- Keeps the live parts of a small circuit board from touching the foil end of a lithium pouch cell, inside a toy's battery pack.
- Datum: the case floor under the cell, at the middle of the cell's end face; heights in mm.
- Cell end: 20 wide and 9 high, with edges rounded at 1.2.
- Two flat tabs leave that face; their upper sides are at height 4.4. They must stay free for soldering.
- The board's edge faces the cell 0.4 away, between heights 4.4 and 5.2, with its parts standing on top. The board is 20.4 wide, centred on the cell.
- The case leaves the cell 0.45 of room towards the board, for its tolerance and swelling.
- The pack gets warm and is knocked about, but stays dry. No load.
- It goes on before the board is fitted; 100,000 packs a year.

Only 0.4 mm separates cell and board, so the barrier has to be a thin sheet that fixes itself. Self-adhesive insulating card, 0.25 mm thick, leaves 0.15 mm to the board's edge.

That holds only for a cell of nominal length. With the board's edge at 0.4 mm, one that takes up its 0.45 mm of room presses the card 0.3 mm against it, which could wear through card and foil. A thinner card is no cure, as such a cell reaches 0.05 mm past the edge by itself. So the board's designer is asked to cut the board 0.4 mm shorter on this side, which puts its edge 0.8 mm from a nominal cell. The card then leaves 0.55 mm free there, and 0.1 mm with a cell that takes up all its room. The board isn't changed yet, and no packs may be made until it is.

It is 17 mm wide, which stays on the flat part of the cell's end between its rounded sides. The board is wider, so 1.7 mm at each end of its edge has no card in front of it; no live part or bare copper may sit along the edge there. Its height is 3.5 mm. Stuck on with its lower edge at 4.5 mm, it clears the tabs by 0.1 mm and reaches up to 8 mm, past the board's edge and along the parts on top.

The corners are rounded at 0.5 mm, so they don't lift as easily as sharp ones. A flat outline like this is die cut from strip, and one press of a finger puts it in place.

CAD program (CadQuery, mm):

```python
"""Cell shield. Self-adhesive insulating card between the cell's end and the board with its parts.

Drawn flat about its own centre, which sits at height 6.25 on the cell's end: X runs along its height, Y across the cell, and the glued face is at Z = 0.
"""

import cadquery as cq

SHIELD_W, SHIELD_H, SHIELD_T, SHIELD_R = 17, 3.5, 0.25, 0.5

shield = (
    cq.Workplane("XY")
    .rect(SHIELD_H, SHIELD_W)
    .extrude(SHIELD_T)
    .edges("|Z")
    .fillet(SHIELD_R)
)

result = shield
```
